A folding two-blade propeller needs an upper plate, so that its blade pivots are held at both ends. From the rotor's axis, the pivots are at ±25 mm: each is an 8 mm steel bush, clamped by an M4 button-head bolt with a 7.6 mm head that comes from above. Four M3 button-head screws, on an 18 mm square, pass through 5 mm posts from this plate to the lower one. At 6,000 rpm each blade pulls outward with 1,520 N, which the two plates share. Everything here spins, so mass and imbalance count; 1,600 a year.

Half of each blade's pull, 760 N, comes in at a bush and goes straight across to the other blade. A flat tie of 6061-T6, 3 mm thick, does that, milled in two set-ups.

The bushes sit in 8.05 mm seats, 1 mm deep, on the underside. Bearing pressure is 760 / (8 × 1) = 95 MPa, well under the alloy's yield of about 275 MPa. The seats take the side load, so the M4 bolts in their 4.1 mm holes only clamp.

The outline is a lozenge: 26 mm wide at the four posts, and running to ends of 9.5 mm radius round the pivots. It is symmetrical about the axis, for balance.

A rib 7 mm wide and 2 mm high stiffens the middle. It is 40 mm long, so it ends 1.2 mm short of the bolt heads, and it passes between the four screw heads, which are sunk 1 mm.

The model, in build123d:

```python
"""Hub cap."""

from math import asin, atan2, cos, degrees, hypot, radians, sin
from build123d import *

CLEAR = {2: 2.4, 2.5: 2.9, 3: 3.4, 4: 4.5}
BLADE_PIVOT = 25
HUB_SQUARE = 26
HUB_END_R = 9.5
HUB_SCREWS = [(sx * 9, sy * 9) for sx in (1, -1) for sy in (1, -1)]
BUSH_PILOT = 1
BUSH_SEAT = 8.05
CAP_T, CAP_RIB, CAP_HOLE, CAP_SPOT = 3, (40, 7, 2), 4.1, (6.2, 1)
CUT = Mode.SUBTRACT


def bore(at, way, d, depth):
    """A round hole in the piece being built."""
    add(Solid.make_cylinder(d / 2, depth, Plane(at, z_dir=way)), mode=CUT)


def turn(x, y, angle):
    c, s = cos(radians(angle)), sin(radians(angle))
    return x * c - y * s, x * s + y * c


def hub_outline():
    """A lozenge from the square of posts to the two round pads."""
    half, r = HUB_SQUARE / 2, HUB_END_R
    x, y = turn(r, 0, degrees(atan2(half, half - BLADE_PIVOT) + asin(r / hypot(half, half - BLADE_PIVOT))) - 90)
    with BuildSketch() as outline:
        with BuildLine():
            for s in (1, -1):
                Polyline((s * (BLADE_PIVOT + x), s * y), (s * half, s * half), (-s * half, s * half), (-s * (BLADE_PIVOT + x), s * y))
                RadiusArc((s * (BLADE_PIVOT + x), s * y), (s * (BLADE_PIVOT + x), -s * y), r)
        make_face()
        fillet(outline.vertices().filter_by(lambda v: abs(v.Y) > half - 0.01), 6)
    return outline.sketch


with BuildPart() as cap:
    extrude(hub_outline(), CAP_T, (0, 0, 1))
    with BuildSketch(Plane.XY.offset(CAP_T)):
        SlotOverall(*CAP_RIB[:2])
    extrude(amount=CAP_RIB[2])
    with GridLocations(2 * BLADE_PIVOT, 0, 2, 1):
        Hole(CAP_HOLE / 2)
    for side in (1, -1):
        bore((side * BLADE_PIVOT, 0, 0), (0, 0, 1), BUSH_SEAT, BUSH_PILOT)
    with Locations(*[(x, y, CAP_T) for x, y in HUB_SCREWS]):
        CounterBoreHole(CLEAR[3] / 2, CAP_SPOT[0] / 2, CAP_SPOT[1])

result = cap.part
```
